A flooded glider body needs a removable belly cover, flush with its skin, that also carries a 280 g optical sensor. Stations run forward from the tail end. The skin's radius is 150 mm forward of station 700; aft of that it follows a tangent 1,400 mm arc inward. The cover lies in a recess 3 mm deep from station 261 to 773, about 175 mm wide in front, 151 mm at 540 and 39 mm aft, all at its floor; from there its edge leans outward by 35° up to the skin. M4 inserts in the recess stand square to the skin, 3 mm under its points at stations 761, 729, 569 and 394, offset 27, 76, 68 and 42 mm to each side, and one on the centreline at 274. A 69 mm sleeve for the sensor passes upright through the cover at station 468. Water stands on both sides, and must enter and drain near the front; the air leaves through vents in the cover on top. Thirty are needed a year.

With water on both sides the cover carries no depth pressure, only handling and the sensor. A 3 mm ABS sheet fills the recess and is thermoformed to the double curve; 30 a year would not repay an injection mould. The outline and holes are routed afterwards.

At the recess's floor the edge stays 0.6 mm inside it all round; at the skin the recess's leaning edge leaves a groove of about 2.7 mm in front and up to 5 mm at the sides. Nine countersunk M4 holes keep the screw heads flush; each sink is 2.25 mm deep, so 0.75 mm of straight hole remains below it. The sensor's opening is 69.6 mm, which leaves 0.3 mm round the sleeve. It is cut upright, not square to the sloping skin, because the sleeve stands upright. Two 12 mm vents near the wide front end let the water in and out.

CAD program (build123d, mm):

```python
"""Bottom hatch, drawn upside down: z is the station, x runs across, and the outside looks up, to +y. In place it is turned by 180 degrees about z, the hull's axis."""

import math
from functools import cache
from typing import NamedTuple
from build123d import *

UP = (0, 1, 0)
PORT = (1, 0, 0)
CLEARANCE = {2: 2.4, 3: 3.4, 4: 4.5, 5: 5.5, 6: 6.6}


def polar(r, angle, centre=(0, 0)):
    """A place round the hull: the angle runs from the top toward port."""
    return (centre[0] + r * math.sin(math.radians(angle)), centre[1] + r * math.cos(math.radians(angle)))


def both_sides(*places):
    return [(side * x, y) for x, y in places for side in (1, -1)]


FAIRING_R = 150
JOINT = 806
BAND = (700, 881)
BOOM_R = 34
AFT_OGIVE, FORE_OGIVE, NECK, TIP = 1400, 4330, 190, 28
NECK_SLOPE = math.acos(1 - (FAIRING_R - BOOM_R) / (AFT_OGIVE + NECK))
TIP_SLOPE = math.acos((FORE_OGIVE - FAIRING_R) / (FORE_OGIVE - TIP))
BOOM_LENGTH = BAND[0] - (AFT_OGIVE + NECK) * math.sin(NECK_SLOPE)
LENGTH = BAND[1] + (FORE_OGIVE - TIP) * math.sin(TIP_SLOPE) + TIP
HATCH_T = 3
HATCH_CORNERS = (24, 17)
HATCH_SIDE = [(87, 772), (75, 540), (19, 262)]
HATCH_SCREWS = [*both_sides((27, 761), (76, 729), (68, 569), (42, 394)), (0, 274)]
HATCH_VENTS, HATCH_VENT_D = both_sides((58, 734)), 12
PUCK_AT = 468
PUCK_COLLAR = (69, 106, 163)


class Drilling(NamedTuple):
    """A hole: its mouth, its way in, its size (the thread's, if it has a pitch) and its full depth."""
    at: tuple
    along: tuple
    d: float
    depth: float
    pitch: float = 0
    sink: float = 0
    ream: bool = False
    blind: bool = False


def clear(at, along, size, depth, sunk=False):
    return Drilling(tuple(at), tuple(along), CLEARANCE[size], depth, sink=round(2.24 * size + 0.04, 1) * sunk)


@cache
def drill_body(d, depth, pitch, sink, blind):
    core = (d - pitch) / 2
    floor = depth + 3 * pitch
    mouth = [(sink / 2 + 0.7, 0.7), (d / 2, (d - sink) / 2)] if sink else [(d / 2, 1.5)]
    end = [(d / 2, -depth), *([(core, -depth), (core, -floor)] if pitch else []), (0, -floor - 0.6 * core)] if blind else [(d / 2, -depth - 1), (0, -depth - 1)]
    with BuildPart() as body:
        with BuildSketch(Plane.XZ):
            Polygon((0, mouth[0][1]), *mouth, *end, align=None)
        revolve(axis=Axis.Z)
    return body.part


def drill(holes):
    """Cuts the holes from the part being built."""
    add([Location(Plane(h.at, z_dir=-Vector(h.along))) * drill_body(h.d, h.depth, h.pitch, h.sink, h.blind) for h in holes], mode=Mode.SUBTRACT)


def half_section(outside, inside=None):
    """A turned shape from its (radius, z) corners; a third number is the radius of the arc that ends there."""
    inside = inside or [(0, outside[0][1]), (0, outside[-1][1])]
    with BuildSketch(Plane.XZ) as section:
        with BuildLine():
            for side in (outside, inside):
                for a, b in zip(side, side[1:]):
                    RadiusArc(a[:2], b[:2], -b[2]) if len(b) > 2 else Line(a[:2], b[:2])
            for end in (0, -1):
                corners = [outside[end][:2], inside[end][:2]]
                if inside[end][0] == 0 < outside[end][0] and inside[end][1] != outside[end][1]:
                    corners.insert(1, (0, outside[end][1]))
                if corners[0] != corners[-1]:
                    Polyline(corners)
        make_face()
    return section.sketch


def profile(station, depth=0):
    """Radius and outward normal of the skin from the boom to the band, so deep under its surface."""
    if not BOOM_LENGTH < station < BAND[0]:
        return (BOOM_R if station <= BOOM_LENGTH else FAIRING_R) - depth, Vector(PORT)
    slope = math.asin((BAND[0] - station) / (AFT_OGIVE - depth))
    if slope < NECK_SLOPE:
        return FAIRING_R - AFT_OGIVE + (AFT_OGIVE - depth) * math.cos(slope), Vector(math.cos(slope), 0, -math.sin(slope))
    slope = math.asin((station - BOOM_LENGTH) / (NECK + depth))
    return BOOM_R + NECK - (NECK + depth) * math.cos(slope), Vector(math.cos(slope), 0, -math.sin(slope))


def around(station, angle, depth=0):
    """A seat on the skin: its point and its outward normal."""
    r, normal = profile(station, depth)
    return Vector(*polar(r, angle), station), Vector(*polar(normal.X, angle), normal.Z)


def on_top(x, station, depth=0, turn=0):
    return around(station, turn + math.degrees(math.asin(x / profile(station, depth)[0])), depth)


def skin_corners(fore, depth=0, past=0):
    """The profile of the fore or aft fairing, so deep under its surface; it runs past the open ends."""
    r, ogive, slope = FAIRING_R - depth, (FORE_OGIVE if fore else AFT_OGIVE) - depth, TIP_SLOPE if fore else NECK_SLOPE
    drop, run = ogive * (1 - math.cos(slope)), ogive * math.sin(slope)
    if fore:
        return [(r, JOINT - past), (r, BAND[1]), (r - drop, BAND[1] + run, ogive), (0, LENGTH - depth, TIP - depth)]
    return [(BOOM_R - depth, -past), (BOOM_R - depth, BOOM_LENGTH), (r - drop, BAND[0] - run, -NECK - depth), (r, BAND[0], ogive), (r, JOINT + past)]


@cache
def skin(fore, depth=0, past=0):
    with BuildPart() as body:
        revolve(half_section(skin_corners(fore, depth, past)), Axis.Z)
    return body.part.rotate(Axis.Z, 11)  # the seam lies clear of the hatches


def panel_outline(edge, fore_corner, aft_corner, grow=0):
    """Seen from above: x and station."""
    with BuildSketch() as outline:
        with BuildLine():
            port, starboard = (ThreePointArc([(side * x, s) for x, s in edge]) for side in (1, -1))
            Line(port @ 0, starboard @ 0)
            Line(port @ 1, starboard @ 1)
        make_face()
        fillet(outline.vertices().group_by(Axis.Y)[-1], fore_corner)
        fillet(outline.vertices().group_by(Axis.Y)[0], aft_corner)
        if grow:
            offset(amount=grow)
    return outline.sketch


def hatch_outline(grow=0):
    return panel_outline(HATCH_SIDE, *HATCH_CORNERS, grow)


HATCH_SEATS = [on_top(x, s, turn=turn) for turn in (0, 180) for x, s in HATCH_SCREWS]


def skin_holes(seats, size, depth):
    return [clear(p, -n, size, depth, sunk=True) for p, n in seats]


HATCH_HOLES = [*skin_holes(HATCH_SEATS[:len(HATCH_SCREWS)], 4, HATCH_T), *[Drilling(tuple(p), tuple(-n), HATCH_VENT_D, HATCH_T) for p, n in (on_top(*v) for v in HATCH_VENTS)]]
BOTTOM_HATCH_OPENING = (PUCK_AT, PUCK_COLLAR[0] + 0.6)
holes = HATCH_HOLES
opening = BOTTOM_HATCH_OPENING

with BuildPart() as panel:
    with BuildSketch(Plane.XZ):
        add(hatch_outline())
        with Locations(Location((0, opening[0]), 30)):
            Circle(opening[1] / 2, mode=Mode.SUBTRACT)
    extrude(amount=FAIRING_R + 5, dir=UP)
    add(skin(False), mode=Mode.INTERSECT)
    add(skin(False, HATCH_T), mode=Mode.SUBTRACT)
    drill(holes)

result = panel.part
```
